- It stops a toy's wheel from rolling backward and lets it roll forward. No spring is wanted, for cost.
- Datum: the middle of a fixed 2 mm steel pin between bosses 12.4 mm apart. X is rearward, Y up, Z along the pin.
- The wheel's axle is at (-10.5, -7). Its 16 ratchet teeth have a root radius of 4.5 mm and a tip radius of 5.4 mm, from Z = 2.5 to 5.5, beside a flange that ends at 2.5.
- The tyre next to them has a radius of 6.5 mm.
- A fixed 2.4 mm post at (-4, 7.5) limits the lift.
- Wheel and pawl may each shift 0.2 mm along Z.
- Locked load: 3.3 N at a tooth, pushing rearward.
- Dry and dusty, never greased. 200,000 a year.

Without a spring, the pawl's own weight must close it against friction, every time.

A block of about 40 mm² section and 11 mm width reaches across the wheel's full width, clear of the tyre. In acetal it weighs 0.6 g, with its centre some 6 mm from the pin, so it closes with about 35 µN·m. Friction on the pin, at 0.3, takes some 2 µN·m. A loose bore of 2.25 mm keeps dust from binding it.

The nose meets the teeth near the top of the wheel, 75 degrees round from the rear. A locked tooth pushes it back toward the pin, so it works in compression.

It is 2.2 mm wide and starts 0.8 mm from the flange. If both pieces shift by their full play toward each other, it still falls on the teeth.

The hub is 12 mm long and keeps the nose square to the wheel. Everything draws along the pin, so a plain two-part mould makes it.

The model, in CadQuery:

```python
"""Pawl. Falls onto the ratchet by a weight that lies over the whole wheel; its pivot is loose and dry."""

import math
import cadquery as cq


def polar(r, degrees, about=(0, 0)):
    return (about[0] + r * math.cos(math.radians(degrees)), about[1] + r * math.sin(math.radians(degrees)))


TAPER = 0.8
PIN_D = 2
WHEEL_D = 13
WHEEL_HALF = 6
FRONT_AXLE = (-24, WHEEL_D / 2)
PAWL_PIN = (-13.5, 13.5)
RATCHET_R = 5.4
RATCHET_ROOT = 4.5
RATCHET_Z = (2.5, 5.5)
PAWL_WAY = 75
PAWL_FIT = 0.25  # loose on its pin, and never greased
PAWL_Z = RATCHET_Z[0] + 0.8  # its nose falls clear of the wheel's flange at either end of their play
PAWL_WEIGHT = ((0.5, 1.6), (-4, 3.6, 2), (-11.8, 3.6, 0.8), (-11.8, 0.3, 0.8), (-4.5, 0.3, 2), (0.5, -1.4))


def outline(points):
    """A flat face through corners (X, Y), or (X, Y, radius) where they are rounded."""
    sketch = cq.Sketch().polygon([p[:2] for p in (*points, points[0])])
    for x, y, r in (p for p in points if len(p) > 2):
        sketch = sketch.vertices(cq.selectors.NearestToPointSelector((x, y, 0))).fillet(r).reset()
    return sketch


root = cq.Vector(*polar(RATCHET_ROOT + 0.12, PAWL_WAY, FRONT_AXLE)) - cq.Vector(*PAWL_PIN)
tip = cq.Vector(*polar(RATCHET_R + 1.3, PAWL_WAY, FRONT_AXLE)) - cq.Vector(*PAWL_PIN)
foot = cq.Workplane("XY", origin=(0, 0, PAWL_Z))
weight = outline(PAWL_WEIGHT)

pawl = (
    foot.polyline([(0, 1.5), (tip.x, tip.y), (root.x, root.y), (root.x + 2.6, root.y + 0.45), (0, -1.5)])
    .close()
    .extrude(RATCHET_Z[1] - PAWL_Z)
)
for s in (1, -1):
    post = cq.Workplane("XY", origin=(0, 0, PAWL_Z)).circle(4.4 / 2).extrude(s * WHEEL_HALF - PAWL_Z, taper=TAPER)
    arm = (
        cq.Workplane("XY", origin=(0, 0, PAWL_Z))
        .placeSketch(weight)
        .extrude(s * (WHEEL_HALF - 0.5) - PAWL_Z, taper=TAPER)
    )
    pawl = pawl.union(post).union(arm)
pawl = pawl.faces(">Z").workplane(origin=(0, 0, 0)).hole(PIN_D + PAWL_FIT)

result = pawl
```
